- 200,000 a year, for the unsteered rear wheels of a toy off-road truck.
- Job: carry the wheel's bush on two suspension arms, and keep the wheel from moving in or out.
- Measure from the centre of the drive shaft's outer ball: x outward along the axle, z up.
- Arms: 2 mm pins along y at x -4.5, z ±11, fixed in forks with 8.4 mm between their eyes.
- Stub axle: its head turns round x 0, 9.8 across, and ends in a shoulder at x 5.5. Then comes a 5.94 mm journal.
- Bush: 6 x 10 x 10 mm, plain.
- The rim's hub, 9 across, begins at x 17.3 and is screwed to the stub axle. From x 2 outward the rim leaves 34 mm across.
- Landing: 50 N up at x 15.5; the lower arm takes all of the upward load.

A barrel 13.4 mm across runs from x 5.9 to 17.1, and two arms reach back from it, above and below the turning head, to the hinge eyes.

The plain bush goes in from the inside, up to a 1.4 mm lip. Pulled outward, the axle's shoulder presses bush against lip; pushed inward, the rim meets the lip's other face. So no clip is needed, and 0.2 mm of play stays at each end.

The landing's lever about the pins is 20 mm, which gives 50 x 20 / 22 = 45 N along each suspension arm. The hub's lower arm is worst off where it meets the barrel, 4 x 3.3 mm: (50 x 10.4 - 45 x 3.3) / 7.3 = 51 MPa, plus 3 or 4 from the pull. That is too much for ABS, so it is moulded in glass-filled nylon. The eyes are 8 mm wide with free 2.2 mm holes.

The model, in build123d:

```python
"""Rear hub."""

import math
from build123d import *

SIDES = (1, -1)
WHEEL_X = 72.5  # half the track
KING_X = 57
PIVOT_IN, PIVOT_UP = 4.5, 11  # hinge pins from the centre of the drive shaft's outer ball
DRAFT = 1
PIN_FREE = 2.2
GAP = 0.2  # play of the wheel at each end
HUB_Z = (1.8, 11.5)
WHEEL_BUSH = (6, 10, 10)
JOURNAL = 5.5  # shoulder of the stub axle from its ball centre
BUSH_END = JOURNAL + GAP + WHEEL_BUSH[2]
BARREL_R, BARREL, LIP_BORE = 6.7, (5.9, WHEEL_X + HUB_Z[0] - KING_X - GAP), 6.6  # a lip between bush and rim holds the wheel both ways
EYE_R = 2.7
LUG = 4


def plane(axis, at):
    """The plane across an axis; its coordinates are the other two, in the order x, y, z."""
    return {"x": Plane.YZ.offset(at), "y": Plane.XZ.offset(-at), "z": Plane.XY.offset(at)}[axis]


def way(axis):
    return Vector(*(float(axis == a) for a in "xyz"))


def outline(points, radius=0):
    with BuildSketch() as sketch:
        Polygon(*(points if sum(a[0] * b[1] - b[0] * a[1] for a, b in zip(points, [*points[1:], points[0]])) > 0 else points[::-1]), align=None)
        if radius:
            fillet(sketch.vertices(), radius)
    return sketch.face()


def oblong(u0, u1, v0, v1, radius=0):
    return outline([(u0, v0), (u1, v0), (u1, v1), (u0, v1)], radius)


def disc(u, v, d):
    return Face(Wire.make_circle(d / 2)).moved(Location((u, v)))


def prism(axis, face, start, end, draft=0):
    """A face or a list of corners drawn along an axis; it narrows toward the end by the draft."""
    face = plane(axis, start) * (outline(face) if isinstance(face, list) else face)
    solid = Solid.extrude(face, way(axis) * (end - start))
    if not draft:
        return solid
    walls = [f for f in solid.faces() if abs(f.normal_at().dot(way(axis))) < 0.5]
    return solid.draft(walls, Plane(face.center(), z_dir=way(axis) * (end - start)), draft)


def parted(axis, face, start, parting, end, draft=DRAFT):
    """A prism that narrows both ways from the parting of its mould."""
    return prism(axis, face, parting, start, draft) + prism(axis, face, parting, end, draft)


def rod(start, end, d, draft=0):
    """A round rod, d across at its start."""
    run = Vector(end) - Vector(start)
    at = Plane(start, z_dir=run)
    return Solid.make_cone(d / 2, d / 2 - run.length * math.tan(math.radians(draft)), run.length, at) if draft else Solid.make_cylinder(d / 2, run.length, at)


def turned(profile, radius=0):
    """A profile of (r, z) turned about z."""
    return Solid.revolve(Plane.XZ * outline(profile, radius), 360, Axis.Z)


def pivot_eyes():
    return [parted("y", disc(-PIVOT_IN, s * PIVOT_UP, 2 * EYE_R), -LUG, 0, LUG) for s in SIDES]


def pivot_holes():
    return [rod((-PIVOT_IN, -5, s * PIVOT_UP), (-PIVOT_IN, 5, s * PIVOT_UP), PIN_FREE) for s in SIDES]


def wheel_barrel(axis):
    start, end = BARREL
    return rod((0, 0, 0), (20, 0, 0), 2 * BARREL_R) & parted(axis, oblong(start, end, -8, 8), -8, 0, 8, 0.6)


def wheel_bore(start=0):
    """The seat of a wheel's bush, which goes in from the inside, and the way through the lip."""
    r, lip = WHEEL_BUSH[1] / 2 - 0.03, LIP_BORE / 2
    return along_x([(0, start), (r + 0.2, start), (r + 0.2, BARREL[0]), (r, BARREL[0] + 0.6), (r, BUSH_END), (lip, BUSH_END), (lip, BARREL[1]), (0, BARREL[1])])


def along_x(profile):
    return turned(profile).rotate(Axis.Y, 90)


with BuildPart() as hub:
    add([wheel_barrel("y"), *pivot_eyes()])
    for s in SIDES:
        add(prism("y", [(x, s * z) for x, z in ((-PIVOT_IN, PIVOT_UP - 1.8), (3, 6.6), (BARREL[0] + 0.5, 5.9), (13, 5.9), (13, 7), (5, 9.6),
                                                (-PIVOT_IN, PIVOT_UP + 1.8))], -2, 2))
    add([*pivot_holes(), wheel_bore()], mode=Mode.SUBTRACT)

result = hub.part
```
